This piece holds a stage's screw bearings and its motor plate. Datum: screw axis; y back from its front face.

- Base: seat 13 below, 65 wide, with a channel 43 wide, 25 below. Dowels 4 mm at x ±27, y 24. M4 from above at ±25.5, y 7; from below at ±27.5, y 41.
- Guide: a block level with the seat runs in to y 11; its rail ends at y 14.
- Bearings: two 8 × 22 × 7, y 5 to 19, clamped by a 33.5 ring with four M3 on 28, 30° off level.
- Coupling: 31.8 diameter, from y 31.5, tightened from above.
- Motor plate: at y 60; bore 38 H7, M3 at ±27.5, ±9, pin 3 mm at −28.5.
- Top, 18 up: M3 at ±9, y 14.5; M2.5 at ±13.8, y 24 and 55.

Bumpers hit the front with 3.5 kN; screw thrust is 2.2 kN. 200 yearly.

The screw and motor must share one line, so the 22 H7 bearing seat and the 38 mm spigot are cut in one set-up. The piece is milled from a block of 6061.

The bearings stop against a shoulder with an 18 bore. Behind them a 34 chamber gives the coupling 1.1 all round. That chamber reaches 17 below the axis, deeper than the seat, so a keel 42 wide hangs into the base's channel and leaves 4 of wall. The keel starts at y 16, behind the rail's end. Ahead of it the underside is relieved by 0.5, so the guide block passes.

The bumper blow goes into the two dowels: shared equally, 3,500 N / (2 × 12.6 mm²) = 139 MPa in shear. One sits in a hole and the other in a cross slot, so their spacing cannot bind.

The retainer's screws enter from the front, with heads sunk 4. A 21 wide opening in the top reaches the coupling's screws.

The part in build123d (millimetres):

```python
"""Housing. Holds the fixed bearings and the coupling. Origin: on the screw's axis, in the front face."""

import math
from build123d import *

WIDTH, HEIGHT, EDGE_R = 65, 50, 3
AXIS_Z = 32  # screw and motor
SEAT_Z = 19  # where front block and housing sit on the base
HOUSING_Y = 449
PLATE_Y = 509
HALF = WIDTH / 2
TOP, SEAT = HEIGHT - AXIS_Z, SEAT_Z - AXIS_Z  # measured from the screw's axis
LEAD_IN = 0.5  # chamfer on bores, spigots and pockets
PITCH = {2: 0.4, 2.5: 0.45, 3: 0.5, 4: 0.7, 5: 0.8, 6: 1}
TAP_DRILL = {2: 1.6, 2.5: 2.05, 3: 2.5, 4: 3.3, 5: 4.2, 6: 5}
CLEARANCE = {2: 2.4, 2.5: 2.9, 3: 3.4, 4: 4.5, 5: 5.5}
COUNTERBORE = {2.5: 5, 3: 6, 4: 7.5, 5: 10}
RUN_OUT = 2  # pitches drilled past the thread of a blind hole
HOLD_X, HOLD_Y = 25.5, (10, 456)  # screws from above through front block and housing
HOLD_BORE = 8.5
HOLD_SEAT_Z = 34
UNDER_X = 27.5
UNDER_Y = 490
UNDER_THREAD = 9.5
DOWEL_D, DOWEL_L, DOWEL_X, DOWEL_Y, DOWEL_SUNK = 4, 12, 27, 473, 7  # locate the housing
DOWEL_PRESS, DOWEL_PLAY, DOWEL_SLOT = 0.03, 0.02, 5  # the housing takes one in a hole and one in a slot
MILL_R = 5.5  # corners of the relief under the front
CLAMP_SCREW_X, CLAMP_SCREW_Y, CLAMP_THREAD = 9, (12.5, 463.5), 7.5
THREAD_Y = (12, 454)  # shoulder to shoulder
FIXED_D = 22
FIXED_SHOULDER = 18
RETAINER_PCD = 28
RETAINER_ANGLE = 30
HOUSING_L = PLATE_Y - HOUSING_Y
KEEL_W, KEEL_H, KEEL_Y, KEEL_RELIEF = 42, 8, 465, 0.5  # ahead of the keel, rail and rear guide block pass under the housing
CHAMBER_D, CHAMBER_Y = 34, 469
RETAINER_SINK = 4
SPIGOT_D, SPIGOT_PLAY, SPIGOT_L = 38, 0.03, 2.5
OPENING_W, OPENING_Y, OPENING_Z, OPENING_R = 21, 472, 44, 3.5
WINDOW_SCREW_X, WINDOW_SCREW_Y, WINDOW_THREAD = 13.8, (473, 504), 4.8
PLATE_SCREW_X = 27.5
PLATE_SCREW_Z = 9
PLATE_THREAD = 8.5
PIN_D = 3
PIN_X = -28.5
PIN_SUNK = 5
UP = (0, 0, 1)
DOWN = (0, 0, -1)
FRONT = (0, -1, 0)
REAR = (0, 1, 0)
UNDER = (Align.CENTER, Align.CENTER, Align.MAX)


def both(corners):
    """The right half of a section, bottom to top, completed by its mirror image."""
    return corners + [(-u, v, r) for u, v, r in reversed(corners)]


def rectangle(u0, u1, v0, v1, radius=0):
    return [(u0, v0, radius), (u1, v0, radius), (u1, v1, radius), (u0, v1, radius)]


def outline(corners, plane=Plane.XY):
    """A sketch through corners (u, v, radius)."""
    with BuildSketch(plane) as sketch:
        Polygon(*[corner[:2] for corner in corners], align=None)
        for u, v, radius in corners:
            if radius:
                fillet(sketch.vertices().sort_by_distance((u, v, 0))[0], radius)
    return sketch.sketch


def across(y=0):
    """The plane of a cross-section at y; its sketch is in x and z."""
    return Plane.XZ.offset(-y)


def turned(profile):
    """A solid of revolution about z through (radius, z)."""
    with BuildPart() as solid:
        revolve(outline([(r, z, 0) for r, z in profile], Plane.XZ), Axis.Z)
    return solid.part


def facing(way, *points):
    """Places at the points, with z pointing that way, out of the work."""
    return [Plane(origin=point, z_dir=way).location for point in points]


def mirrored(x, y, z):
    return [(x, y, z), (-x, y, z)]


def four(x, y, z):
    """Four points about the y axis."""
    return mirrored(x, y, z) + mirrored(x, y, -z)


def on_circle(diameter, angle, y=0):
    return four(diameter / 2 * math.cos(math.radians(angle)), y, diameter / 2 * math.sin(math.radians(angle)))


def hole(diameter, deep, lead_in=0):
    Cylinder(diameter / 2, deep, align=UNDER, mode=Mode.SUBTRACT)
    if lead_in:
        Cone(diameter / 2, diameter / 2 + lead_in, lead_in, align=UNDER, mode=Mode.SUBTRACT)


def tapped(size, deep):
    """A blind thread with its drilled run-out."""
    hole(size, deep)
    hole(TAP_DRILL[size], deep + RUN_OUT * PITCH[size])


def reamed(diameter, deep):
    """A blind H7 hole with room for the reamer's lead."""
    hole(diameter, deep)
    hole(round(diameter - 0.2, 1), deep + 0.8)


def counterbored(size, sink, deep):
    hole(COUNTERBORE[size], sink)
    hole(CLEARANCE[size], deep)


WINDOW_SCREWS = [(x, y) for x in (-WINDOW_SCREW_X, WINDOW_SCREW_X) for y in WINDOW_SCREW_Y]
BLOCK_SIDE = [(HALF, SEAT, 0), (HALF, TOP, EDGE_R)]


def block_section(keel_w, keel_h):
    """The body's section above the base, with a keel that hangs in the channel."""
    return both([(keel_w / 2 - LEAD_IN, SEAT - keel_h, 0), (keel_w / 2, SEAT - keel_h + LEAD_IN, 0), (keel_w / 2, SEAT, 0), *BLOCK_SIDE])


OPENING = rectangle(-OPENING_W / 2, OPENING_W / 2, OPENING_Y - HOUSING_Y, HOUSING_L + SPIGOT_L + 2 * OPENING_R, OPENING_R)
KEEL_FROM = KEEL_Y - HOUSING_Y
RELIEF = rectangle(-KEEL_W / 2, KEEL_W / 2, -MILL_R - 1, KEEL_FROM, MILL_R)
DOWEL_HOLE, DOWEL_DEEP = DOWEL_D + DOWEL_PLAY, DOWEL_L - DOWEL_SUNK + 1

end, floor = HOUSING_L + SPIGOT_L, CHAMBER_Y - HOUSING_Y
spigot = (SPIGOT_D - SPIGOT_PLAY) / 2
with BuildPart() as housing:
    extrude(outline(block_section(KEEL_W, KEEL_H), across()), HOUSING_L, dir=REAR)
    extrude(outline(rectangle(-HALF, HALF, 0, KEEL_FROM), Plane.XY.offset(SEAT)), KEEL_H, dir=DOWN, mode=Mode.SUBTRACT)
    extrude(outline(RELIEF, Plane.XY.offset(SEAT)), KEEL_RELIEF, dir=UP, mode=Mode.SUBTRACT)
    with Locations(*facing(REAR, (0, HOUSING_L, 0))):
        add(turned([(0, 0), (spigot, 0), (spigot, SPIGOT_L - LEAD_IN), (spigot - LEAD_IN, SPIGOT_L), (0, SPIGOT_L)]))
    with Locations(*facing(REAR, (0, end, 0))):
        hole(CHAMBER_D, end - floor)
    with Locations(*facing(REAR, (0, floor, 0))):
        hole(FIXED_D, CHAMBER_Y - THREAD_Y[1], LEAD_IN)  # H7
        hole(FIXED_SHOULDER, floor)
    extrude(outline(OPENING, Plane.XY.offset(OPENING_Z - AXIS_Z)), TOP, dir=UP, mode=Mode.SUBTRACT)
    with Locations(*facing(FRONT, *on_circle(RETAINER_PCD, RETAINER_ANGLE))):
        counterbored(3, RETAINER_SINK, floor)
    with Locations(*mirrored(HOLD_X, HOLD_Y[1] - HOUSING_Y, TOP)):
        hole(HOLD_BORE, HEIGHT - HOLD_SEAT_Z)
        hole(CLEARANCE[4], HEIGHT - SEAT_Z)
    with Locations(*mirrored(CLAMP_SCREW_X, CLAMP_SCREW_Y[1] - HOUSING_Y, TOP)):
        tapped(3, CLAMP_THREAD)
    with Locations(*[(x, y - HOUSING_Y, TOP) for x, y in WINDOW_SCREWS]):
        tapped(2.5, WINDOW_THREAD)
    with Locations(*facing(DOWN, *mirrored(UNDER_X, UNDER_Y - HOUSING_Y, SEAT))):
        tapped(4, UNDER_THREAD)
    with Locations(*facing(DOWN, (DOWEL_X, DOWEL_Y - HOUSING_Y, SEAT))):
        reamed(DOWEL_HOLE, DOWEL_DEEP)
    with BuildSketch(Plane.XY.offset(SEAT)):
        with Locations((-DOWEL_X, DOWEL_Y - HOUSING_Y)):
            SlotOverall(DOWEL_SLOT, DOWEL_HOLE + DOWEL_PLAY)
    extrude(amount=DOWEL_DEEP, mode=Mode.SUBTRACT)
    with Locations(*facing(REAR, *four(PLATE_SCREW_X, HOUSING_L, PLATE_SCREW_Z))):
        tapped(3, PLATE_THREAD)
    with Locations(*facing(REAR, (PIN_X, HOUSING_L, 0))):
        reamed(PIN_D - DOWEL_PRESS, PIN_SUNK)

result = housing.part
```
